- Return pulley for the toothed belt that pulls a gripper jaw.
- Turns on a fixed 4 mm shaft between two locating bosses that face each other 24.6 mm apart. Datum: the point on the shaft midway between them.
- Bearings to use: two flanged ball bearings, 4 × 9 × 4 mm, flange 10.3 × 1 mm.
- Belt: 10 mm wide, centred on the datum, 3 mm pitch, round teeth 1.15 mm high on the inside. Its two runs are parallel, with pitch lines 26.7 mm apart.
- Belt load on the shaft: 90 N at peak; up to 61 rpm, both ways.
- Room round the axis: 29 mm across. Dry lab air.
- 40 a year.

The belt's teeth face inward, so the wheel is grooved: 28 grooves put the pitch line on the 26.7 mm that keeps both runs parallel. It is printed solid in PETG, standing upright so that the teeth come out true, in layers of 0.15 mm.

With the bearing flanges outward, the body is 22 mm long. Flanges and body make 24 mm between bosses 24.6 mm apart, which leaves 0.3 mm at each end. Bearings at the two ends share the 90 N equally, 45 N each, since the belt runs midway between them.

One straight bore of 8.93 mm goes right through and seats both bearings with a light press. Reamed in a single pass, the seats are in line, which two separate recesses might not be. The bearing flanges set the depth, so no shoulder is needed inside. Rims of 27.5 mm, chamfered on the inside, keep the belt on.

The part in CadQuery (millimetres):

```python
"""Idler. One bore seats both flanged bearings. It stands on z = 0 about the Z axis; the brief's datum is at z = 11."""

import math
import cadquery as cq

LEAD_IN = 0.5
BELT_PITCH = 3
BELT_LAND = 0.38
TEETH, GROOVE_D, GROOVE_SUNK = 28, 2, 0.25
PITCH_R = TEETH * BELT_PITCH / (2 * math.pi)
FLANGE_D, FLANGE_T = 27.5, 2
IDLER_L, IDLER_SEAT = 22, 8.93


def toothed_wheel(length):
    """A pulley's body with both flanges, standing on z = 0."""
    tips = PITCH_R - BELT_LAND
    wheel = (
        cq.Workplane("XY")
        .circle(tips)
        .extrude(length)
        .polarArray(tips - GROOVE_SUNK + GROOVE_D / 2, 0, 360, TEETH)
        .slot2D(2 * GROOVE_D, GROOVE_D)
        .cutBlind(length)
    )
    flange = (
        cq.Workplane("XY")
        .circle(FLANGE_D / 2)
        .extrude(FLANGE_T)
        .faces(">Z")
        .edges()
        .chamfer(LEAD_IN)  # guides the belt in
    )
    return wheel.union(flange).union(flange.mirror("XY").translate((0, 0, length)))


seat = IDLER_SEAT

idler = (
    toothed_wheel(IDLER_L)
    .faces(">Z")
    .workplane(origin=(0, 0, IDLER_L))
    .hole(seat)
    .faces("<Z or >Z")
    .edges(cq.selectors.RadiusNthSelector(0))
    .chamfer(LEAD_IN / 2)
)

result = idler
```
